- Hang a refrigerant solenoid valve under the deck of a benchtop chiller, and hold it still. A 6 mm copper line from the shaking compressor is brazed to a tee on its end.
- Datum, in mm: x from the valve's upright back face, away from the valve; y along the valve from its middle; depth below the deck's underside.
- Valve: 150 g. Two M4 threads, 5.2 deep, in the back face at y ±6, depth 15.5. The top of its body is at depth 6.5.
- Deck: 1.5 mm sheet with 4.5 mm holes at x 13, y ±8. It is fitted after brazing, so screws go in from above and no nut can be held below.
- Screws in stock: M4 × 8 with 0.5 mm lock washers.
- The cabinet's side is at x 28.
- Hot gas at about 70 °C passes through the valve.
- Yearly need: 2,000.

Two faces at a right angle have to be joined, so the bracket is a plain angle, 30 mm wide. It is laser-cut from 3 mm galvanised steel, bent, and tapped M4 in a jig.

- The valve weighs only 0.15 × 9.81 = 1.5 N. The thickness comes from the deck screws: no nut can be held below, and 3 mm gives them 3 / 0.7 = 4 turns in the flange. It also makes a stiff hold against the shaking line.
- The flange turns away from the valve. The deck screws end 8 − 0.5 − 1.5 = 6 mm below the deck. Over the valve, they would stop only 0.5 mm above its body.
- The upright leg is 23.5 mm deep and has two 4.5 mm holes. Here the same screws enter the valve by 8 − 0.5 − 3 = 4.5 mm, short of the bottom of its 5.2 mm threads.

CAD program (build123d, mm):

```python
"""Valve bracket. Hangs the solenoid valve, and with it the discharge tee, under the deck.

Drawn at its place in the cabinet, with x to the right, y to the front and z up. The brief's datum lies
at x = -94, y = 308, z = 281.5; the brief's x runs toward -x here, and its depth toward -z.
"""

from math import cos, radians, tan
from build123d import *

FRAME = 1.5
PLATE = 3
M4_CLEAR = 4.5
DECK_Z = 283
TUBE_PITCH = 30
TUBES = 16
CONDENSER_AT = (455, 153.5)
ROW_PITCH = TUBE_PITCH * cos(radians(30))
TUBE_AT = [(CONDENSER_AT[0] + (i % 2 - 0.5) * ROW_PITCH, CONDENSER_AT[1] + ((TUBES - 1) / 2 - i) * TUBE_PITCH / 2) for i in range(TUBES)]
LAP = 8
TEE_ARM = 15
TEE_SEAT = TEE_ARM - LAP
GAS_Z = TUBE_AT[0][1]
TEE_1 = (-85, 350, GAS_Z)
VALVE_L = 70
VALVE_BODY = 18
VALVE_X, VALVE_Y = TEE_1[0] - VALVE_BODY / 2, TEE_1[1] - TEE_SEAT - VALVE_L / 2


def both(x, *others):
    return [(side * x, v) for side in (1, -1) for v in others]


VALVE_SCREWS, VALVE_DECK_SCREWS = both(6, 0), [(VALVE_X - 13, VALVE_Y + side * 8) for side in (-1, 1)]
CUT = Mode.SUBTRACT
UNDER_DECK = DECK_Z - FRAME


def wall(y):
    """Sketch plane in x and z that looks to the rear."""
    return Plane.XZ.offset(-y)


def floor(z):
    return Plane.XY.offset(z)


def flank(x):
    """Sketch plane in y and z that looks to the right."""
    return Plane.YZ.offset(x)


def rounds(plane, points, d, depth, mode=Mode.ADD, taper=0):
    """Round bosses or holes from a plane."""
    pin = revolved([(0, 0), (d / 2, 0), (d / 2 - abs(depth) * tan(radians(taper)), depth), (0, depth)])
    add([plane.location * Pos(at) * pin for at in points], mode=mode)


def folded(plane, corners, t, width, radius=None):
    """Sheet bent along a middle line through the corners."""
    with BuildPart(mode=Mode.PRIVATE) as strip:
        with BuildSketch(plane):
            with BuildLine():
                FilletPolyline(*corners, radius=(radius or t) + t / 2)
            trace(line_width=t)
        extrude(amount=width, dir=plane.z_dir)
    add(strip.part)


def turned(outline, place=Location(), mode=Mode.ADD):
    """An outline of (radius, z), revolved."""
    with BuildPart(mode=Mode.PRIVATE) as body:
        with BuildSketch(Plane.XZ):
            Polygon(*outline, align=None)
        revolve(axis=Axis.Z)
    add(place * body.part, mode=mode)


def revolved(outline):
    with BuildPart() as piece:
        turned(outline)
    return piece.part


def valve_bracket_blank():
    x, z = VALVE_X - PLATE / 2, UNDER_DECK - PLATE / 2
    with BuildPart() as bracket:
        folded(wall(VALVE_Y + 15), [(x, GAS_Z - 8), (x, z), (x - 18, z)], PLATE, 30)
        rounds(flank(VALVE_X), [(VALVE_Y + y, GAS_Z) for y, _ in VALVE_SCREWS], M4_CLEAR, -PLATE, CUT)
    return bracket.part


blank = valve_bracket_blank()
points = VALVE_DECK_SCREWS
z = UNDER_DECK - PLATE

with BuildPart() as bracket:
    add(blank)
    rounds(floor(z), points, 4, PLATE, CUT)

result = bracket.part
```
